- Job: sets the height of the fixed blade in a small leaf shear, so that its top lies level with the servo horn that carries the moving blade.
- Below it: a printed plastic rail, 65 mm long and 9 mm wide.
- Above it: the 1.8 mm fixed blade, and on the blade a printed plastic bar, 65 mm long, 7 mm wide and 6 mm thick. Both are clamped by two 3.5 mm screws that pass through to the rail. They stand on the rail's centre line, 4 mm from each end.
- The gap between rail and blade is nominally 0.6 mm. Print and servo tolerances move it between 0.1 and 1.1 mm.
- Load: clamping by the screws; the moving blade also presses the fixed one with 26 N.
- Plant sap and damp air.
- One for each shear, 5 a year.

The gap differs from shear to shear, so the thickness is picked at assembly from shim stock of 0.1 to 1.1 mm; 0.6 mm is the nominal piece. Sanding the printed rail instead could leave it uneven and tilt the blade.

Stainless 304 stands sap and damp, and keeps its thickness under the screws. The outline is laser-cut, since five a year need no punch.

The shim covers the whole rail, 65 × 9 mm. Loose washers at the two screws would leave the blade unsupported over the 57 mm between them, where it cuts. The holes are 3.7 mm, which lets the 3.5 mm screws pass freely. Corners have a 1 mm radius, and a fine flat stone takes off the burrs, which would otherwise add to the thickness. Tumbling would bend the thinnest shims.

The model, in FreeCAD:

```python
"""Blade shim. x and y are measured from the axis of the servo horn; z = 0 is the shim's underside, on the rail."""

import FreeCAD as App
import Part
from FreeCAD import Vector

SAMPLER_TIP = -84
SHIM_T = 0.6  # picked from 0.1 to 1.1 at assembly, so that the fixed blade lies level with the horn
BAR_Y = -12.5
BAR_W = 7
BAR_END = -19
RAIL_Y = (BAR_Y - BAR_W / 2 - 1, BAR_Y + BAR_W / 2 + 1)
BAR_HOLE, BAR_SCREWS = 3.7, [(-80, BAR_Y), (-23, BAR_Y)]


def holes(d, points):
    return [Part.makeCylinder(d / 2, SHIM_T, Vector(x, y, 0)) for x, y in points]


shim = Part.makeBox(BAR_END - SAMPLER_TIP, RAIL_Y[1] - RAIL_Y[0], SHIM_T, Vector(SAMPLER_TIP, RAIL_Y[0], 0))
upright = [e for e in shim.Edges if e.BoundBox.ZLength > SHIM_T / 2]
shim = shim.makeFillet(1, upright)
shim = shim.cut(holes(BAR_HOLE, BAR_SCREWS))

result = shim
Part.show(result)
```
